Join a small valve housing to a KF25 vacuum line. Measured from the sealing face, the flange follows ISO 2861: outside 40 mm, recess 26.2 mm wide and 2.5 mm deep, rim 3 mm, back slope 15 degrees, with a clamp taking the first 10 mm of length. The housing's mouth lies at 24 mm; its parallel Rp1/4 port is threaded 10.1 mm deep and must be sealed by wedging, with PTFE tape, at 12 N m from a 17 mm spanner. Gas passes on through a 3.5 mm hole in the housing, at 0.001 mbar to 1.5 bar absolute and up to 150 °C. Each valve has two, which makes 4,000 a year.

The piece is turned from 304 round bar in two chuckings. Sealing face and recess are cut together in the second, so they run true to each other.

The thread is a taper R1/4. With an overall length of 32 mm, 8 mm enters the port, which is 2 mm or 1.5 turns past the 6 mm gauge length. The tip still stops 2.1 mm short of the port's last thread, and 1.7 mm of useful thread shows outside for a later, deeper refit.

The bore is 9 mm, far wider than the 3.5 mm hole that follows, and leaves about 1 mm of wall under the thread's root at the tip.

Between flange and hexagon the body drops to a 16 mm collar. That is less than the 17 mm across flats, so the milling cutter runs off the hexagon before it reaches the flange. The full hexagon is 7.2 mm long and starts 11.5 mm from the face, behind the clamp.

The part in build123d (millimetres):

```python
"""KF adapter."""

from math import cos, radians, tan
from build123d import *

EDGE = 0.2  # broken edges
LEAD_IN = 0.7  # chamfer where a thread starts
ROOT_R = 0.4  # turned inside corners
KF_D, KF_RIM, KF_SLOPE = 40, 3, 15
KF_RECESS_D, KF_RECESS = 26.2, 2.5
PIPE_D = 13.157
PIPE_TAPER = 1 / 16
PIPE_GAUGE, PIPE_USEFUL = 6, 9.7
ADAPTER_L = 32
ADAPTER_BORE, COLLAR_D = 9, 16
HEX_AF = 17  # across flats, for the spanner
HEX_FROM, HEX_TO, HEX_BEVEL = 11.5, 18.7, 30


def rise(run, angle):
    return run * tan(radians(angle))


def pipe_r(from_tip):
    """Crest radius of the taper thread."""
    return (PIPE_D + (from_tip - PIPE_GAUGE) * PIPE_TAPER) / 2


HEX_R = HEX_AF / 2 / cos(radians(30))
COLLAR_FROM = KF_RIM + rise((KF_D - COLLAR_D) / 2, KF_SLOPE)
COLLAR_TO = HEX_FROM - (HEX_R - COLLAR_D / 2)
PIPE_FROM = HEX_TO + rise(HEX_R - pipe_r(PIPE_USEFUL), HEX_BEVEL)
ADAPTER_FACE = [(ADAPTER_BORE / 2, KF_RECESS + EDGE), (ADAPTER_BORE / 2 + EDGE, KF_RECESS), (KF_RECESS_D / 2, KF_RECESS),
                (KF_RECESS_D / 2, EDGE), (KF_RECESS_D / 2 + EDGE, 0)]
ADAPTER_RIM = [(KF_D / 2 - EDGE, 0), (KF_D / 2, EDGE)]
ADAPTER_BACK = [(KF_D / 2, KF_RIM - EDGE), (KF_D / 2 - EDGE, KF_RIM + rise(EDGE, KF_SLOPE)), (COLLAR_D / 2, COLLAR_FROM),
                (COLLAR_D / 2, COLLAR_TO), (HEX_R, HEX_FROM), (HEX_R, HEX_TO), (pipe_r(ADAPTER_L - PIPE_FROM), PIPE_FROM),
                (pipe_r(LEAD_IN), ADAPTER_L - LEAD_IN), (pipe_r(0) - LEAD_IN - EDGE, ADAPTER_L)]


def half_section(points, plane=Plane.XZ):
    with BuildSketch(plane) as section:
        with BuildLine():
            Polyline(*points, close=True)
        make_face()
    return section.sketch


def rims(part, radius):
    return part.edges().filter_by(GeomType.CIRCLE).filter_by(lambda e: abs(e.radius - radius) < 0.001)


with BuildPart() as adapter:
    revolve(half_section([*ADAPTER_FACE, *ADAPTER_RIM, *ADAPTER_BACK,
                          (ADAPTER_BORE / 2 + EDGE, ADAPTER_L), (ADAPTER_BORE / 2, ADAPTER_L - EDGE)]), Axis.Z)
    fillet(rims(adapter, COLLAR_D / 2).sort_by(Axis.Z)[0], ROOT_R)
    fillet(rims(adapter, KF_RECESS_D / 2).sort_by(Axis.Z)[-1], ROOT_R)
    with BuildSketch(Plane.XY.offset(COLLAR_TO)):  # spanner flats
        Circle(KF_D / 2)
        RegularPolygon(HEX_R, 6, rotation=30, mode=Mode.SUBTRACT)
    extrude(amount=PIPE_FROM - COLLAR_TO, mode=Mode.SUBTRACT)

result = adapter.part
```
